An air piston pushes the stem of a glue valve down by 2 mm to open it and pulls it up to shut it, with air at 5 bar, at most 7, on either side. Heights count from the top face of the valve's body: below it runs a guide bore of 11 mm, open to a side window from 20 to 40 mm down, and above it a cylinder bore of 20 mm from 7 to 20.5 mm up, with air ports at 2.5 and 17.5 mm. A closing spring, 19 mm outside and 16.6 mm inside, stands on the face and is 10 mm high when the valve is shut; the stem ends 14 mm below the face in an M3 thread with a lock nut, and must unscrew downward for cleaning, with only the window to reach the piston; 300 a year.

Rod and head have to run true in two bores, so I turn both in one chucking from free-cutting stainless bar. The head is 19.9 mm across in the 20 mm cylinder, and the rod 10.94 mm in its 11 mm guide. Each has a groove for an O-ring, which keeps air from passing the head or escaping down the rod.

Between them a 16 mm collar centres the spring. Its lower face stands 2 mm above the body when the valve is shut, so it is also the stop that sets the stroke. At 5 bar the head gives 314 mm² x 0.5 = 157 N.

The stem screws into an M3 thread 11.5 mm deep from below. At 7 bar, air and spring pull on it with 153 + 25 = 178 N, or 35 MPa. Two flats, 8 mm across, lie at the rod's foot in the window, where a spanner holds the piston while lock nut and stem are broken loose. As the stem is then turned out, the spring lifts the piston by up to 5 mm, so within eight turns the flats are above the window. By then the loose thread asks for less than 10 N mm, and the drag of the O-rings keeps the piston from turning.

The model, in CadQuery:

```python
"""Piston, drawn with the valve shut; z = 124 is the top face of the valve's body."""

import math
import cadquery as cq

BOTH = (-1, 1)
G18, G14, OUTLET_THREAD = 9.73, 13.16, 24  # 1/8 and 1/4 pipe threads; M24 x 1.5
PITCH = {3: 0.5, 4: 0.7, 5: 0.8, 6: 1, 8: 1.25, G18: 0.907, 10: 1.5, G14: 1.337, OUTLET_THREAD: 1.5}
CORE = {3: 2.5, 4: 3.3, 5: 4.2, 6: 5, 8: 6.8, G18: 8.8, 10: 8.5, G14: 11.8, OUTLET_THREAD: 22.5}
STROKE = 2
BODY_TOP = 124
CYLINDER_R = 14
STEM_TAIL = 3
ROD_FLATS = (8, 3.5)
PISTON_Z = 100
CROWN_Z = 134
CROWN_GROOVE, CROWN_TOP = (CROWN_Z + 1, CROWN_Z + 3.6), CROWN_Z + 5.5


def turned(profile):
    """Section of a round piece about z, from (radius, z) corners."""
    return cq.Workplane("XZ").polyline(profile).close()


def blind_thread(d, depth):
    """(radius, depth) corners of a tapped blind hole: the thread, three pitches of core and the drill's point."""
    core, floor = CORE[d] / 2, round(depth + 3 * PITCH[d], 1)
    return [(d / 2, 0), (d / 2, depth), (core, depth), (core, floor), (0, floor + core * math.tan(math.radians(31)))]


PISTON_FLATS = (
    cq.Workplane("XY", origin=(0, 0, PISTON_Z))
    .pushPoints([(s * (ROD_FLATS[0] / 2 + CYLINDER_R) / 2, 0) for s in BOTH])
    .rect(CYLINDER_R - ROD_FLATS[0] / 2, 2 * CYLINDER_R)
    .extrude(ROD_FLATS[1])
)  # a spanner holds them through the body's window

rod, z, collar, (low, high) = 5.47, PISTON_Z, BODY_TOP + STROKE, CROWN_GROOVE  # 0.06 of play in the body
piston = turned([
    (0, z), (rod - 0.5, z), (rod, z + 0.5), (rod, 116), (4.25, 116), (4.25, 118), (rod, 118), (rod, collar),
    (8, collar), (8, CROWN_Z), (9.75, CROWN_Z), (9.95, CROWN_Z + 0.2),
    (9.95, low), (8.3, low), (8.3, high), (9.95, high), (9.95, CROWN_TOP - 0.4), (9.55, CROWN_TOP), (0, CROWN_TOP),
]).revolve(360, (0, 0, 0), (0, 1, 0))

thread = (
    turned([(0, 0)] + blind_thread(STEM_TAIL, 11.5))
    .revolve(360, (0, 0, 0), (0, 1, 0))
    .translate((0, 0, z))
)

result = piston.cut(thread).cut(PISTON_FLATS)
```
